A flat bar hangs beside a strut to work its limit valves, and it needs a firm stand-off from the jack's seat above. The seat's flank is 52.5 mm from the strut's axis and has two M8 threads, 33 and 49 mm behind the trunnion axis and 6 mm below it. The bar's inner face must lie 89 mm from the strut's axis. The bar also keeps the strut from turning: up to 240 mm below the joint it is pushed fore or aft with 100 N, or 400 N if the drive stalls. Indoor use; 40 pieces a year.

The job is a fixed distance of 36.5 mm and two faces that do not rock. A piece of S235 flat bar does it, sawn a little too long, milled to 36.5 mm on its two ends, drilled and deburred. The ends are the clamped faces, and a saw alone leaves them too rough a seat: 0.2 mm out of square across 25 mm puts the bar 1.9 mm out at 240 mm.

The block is 32 mm by 25 mm on its faces, with two 9 mm holes, so that long M8 screws pass through bar and block into the seat. The working push gives 100 N × 0.24 m = 24 N m, or 1.5 kN at each of two screws 16 mm apart. Friction under well-tightened M8 screws holds that.

In a stall the figure is four times as high. Each screw would have to hold 6 kN, and friction under an M8 screw of class 8.8 holds about 2 kN (17 kN × 0.12). The holes give 0.5 mm of play at 8 mm from the middle, so on its screws alone the bar could move 15 mm at 240 mm and miss its valves.

Two hardened dowels, 6 mm by 55 mm, therefore fix the joint. They sit midway between the screws, 7 mm above and below their line, and the block's height of 25 mm leaves 2.5 mm of steel beyond their holes. These are drilled and reamed at assembly, through bar and block and 12 mm into the seat, with the bar hanging true and the screws tight. The three pieces are then marked as a set. The designers of the bar and the seat are asked to put the same holes on their drawings. Even without friction each dowel carries 96 N m / 14 mm and half the push, 7.1 kN in all, or 250 N/mm² in shear, which it bears easily.

The part in build123d (millimetres):

```python
"""Trip spacer."""

from build123d import *

CLEAR = {4: 4.5, 5: 5.5, 6: 6.6, 8: 9, 10: 11, 16: 17.5}
JACK_W = 105
BAR_X = 93
BAR_T = 8
BAR_HEAD = (25, 57)
BAR_SCREW_Z = -6
BAR_HEAD_H = 25
BAR_DOWEL_D = 6
BAR_DOWEL_Z = 7  # above and below the screws' line
WAYS = {"+X": (1, 0, 0), "-X": (-1, 0, 0), "+Y": (0, 1, 0), "-Y": (0, -1, 0), "+Z": (0, 0, 1), "-Z": (0, 0, -1)}


def seat(x, y, z, way="+Z"):
    way = Vector(WAYS.get(way, way))
    return Plane((x, y, z), x_dir=(0, 1, 0) if way.X else (1, 0, 0), z_dir=way).location


def sunk(seats, depth):
    return [at * Pos(0, 0, -depth) for at in seats]


BAR_SCREWS = [seat(BAR_X + BAR_T / 2, y, BAR_SCREW_Z, "+X") for y in (BAR_HEAD[0] + 8, BAR_HEAD[1] - 8)]
BAR_DOWELS = [seat(BAR_X + BAR_T / 2, sum(BAR_HEAD) / 2, BAR_SCREW_Z + z, "+X") for z in (-BAR_DOWEL_Z, BAR_DOWEL_Z)]


def block(x, y, z, mode=Mode.ADD):
    with Locations((sum(x) / 2, sum(y) / 2, sum(z) / 2)):
        Box(*(abs(b - a) for a, b in (x, y, z)), mode=mode)


def boss(seats, d, start, end, mode=Mode.ADD):
    with Locations(*sunk(seats, -(start + end) / 2)):
        Cylinder(d / 2, end - start, mode=mode)


def drill(seats, d, depth, mouth=0):
    """Holes; mouth is the diameter of a countersink or lead-in."""
    boss(seats, d, -depth, 2, Mode.SUBTRACT)
    if mouth:
        with Locations(*sunk(seats, (mouth - d) / 4)):
            Cone(d / 2, mouth / 2, (mouth - d) / 2, mode=Mode.SUBTRACT)


with BuildPart() as spacer:
    block((JACK_W / 2, BAR_X - BAR_T / 2), BAR_HEAD, (BAR_SCREW_Z - BAR_HEAD_H / 2, BAR_SCREW_Z + BAR_HEAD_H / 2))
    drill(BAR_SCREWS, CLEAR[8], BAR_X)
    drill(BAR_DOWELS, BAR_DOWEL_D, BAR_X)  # reamed at assembly, through bar and block into the seat

result = spacer.part
```
